- One of two uprights at the rear of a four-level tote rack on a mobile robot.
- Datum: the post's foot, on a steel plate 10 thick with a 9 hole on the post's axis.
- Four crosspieces, 30 square, butt against the inner face with their centres 230, 710, 1,190 and 1,670 up. Each has an M8 thread in the middle of its end.
- The top must not rise above the highest crosspiece.
- The outer face holds a small bracket 171 up and, on one post, a control panel at 1,238 and 1,328. All use M5 screws.
- Load: at most 245 N down from each crosspiece, 980 N in all, with stops at 1.5 m/s².
- 300 a year.

Fixings are wanted at many heights on one face, so the post is a 30 by 30 slotted profile in aluminium 6063-T6. Nuts slide in its 8 mm slots, and the bracket and panel need no drilled holes. Both posts can then be made alike, with or without the panel.

It is sawn to 1,685, which ends flush with the top crosspiece (1,670 + 15). The profile's core is tapped M8, 26 deep, at the foot, for one screw from below.

Each crosspiece is held by a screw right through the post. A counterbore, 14 across and 9 deep, takes the 8 high head down to the slot's floor, so nothing stands out of the outer face. The only machining is one thread and four stepped holes in a row.

CAD program (CadQuery, mm):

```python
"""Rack post. Its heights are from the floor under the robot, so its foot lies at z = 115; its outer face looks toward +X."""

import cadquery as cq

CLEAR = {3: 3.4, 4: 4.5, 5: 5.5, 6: 6.6, 8: 9, 10: 11}  # ISO 273 clearance holes
PLATE = 10
BRIDGE_Z = 105
CELL, SLOT_LIP, SLOT_DEEP, CORE_D = 30, 2.2, 9, 6.8
CORE_THREAD = 26
BEAM_COUNTERBORE = 14
LEVELS = 4
LEVEL_PITCH = 480
SHELF_Z = 360
RISES = [k * LEVEL_PITCH for k in range(LEVELS)]
POST_TOP, RACK_RAIL_Z = SHELF_Z + RISES[-1], SHELF_Z - CELL / 2


def profile(base, length):
    """A 30 series section of one cell, with a T-slot in each outer face."""
    half = [(8.25, SLOT_LIP), (8.25, 5.5), (4.5, SLOT_DEEP)]
    face = cq.Workplane("XY", origin=(0, -CELL / 2, base))
    mouth = face.rect(2 * 4.1, 2 * 5).extrude(length)
    slot = (
        face.polyline(half + [(-x, y) for x, y in half[::-1]])
        .close()
        .extrude(length)
        .edges("|Z")
        .fillet(0.5)
        .union(mouth)
    )
    bar = (
        cq.Workplane("XY", origin=(0, 0, base))
        .rect(CELL, CELL)
        .extrude(length)
        .edges("|Z")
        .fillet(2)
    )
    for angle in (0, 90, 180, 270):
        bar = bar.cut(slot.rotate((0, 0, 0), (0, 0, 1), angle))
    core = cq.Workplane("XY", origin=(0, 0, base)).circle(CORE_D / 2).extrude(length)
    return bar.cut(core)


foot = BRIDGE_Z + PLATE
thread = cq.Workplane("XY", origin=(0, 0, foot)).circle(8 / 2).extrude(CORE_THREAD)

result = (
    profile(foot, POST_TOP - foot)
    .cut(thread)
    .copyWorkplane(cq.Workplane("YZ", origin=(CELL / 2, 0, 0)))
    .pushPoints([(0, RACK_RAIL_Z + rise) for rise in RISES])
    .cboreHole(CLEAR[8], BEAM_COUNTERBORE, SLOT_DEEP)
)
```
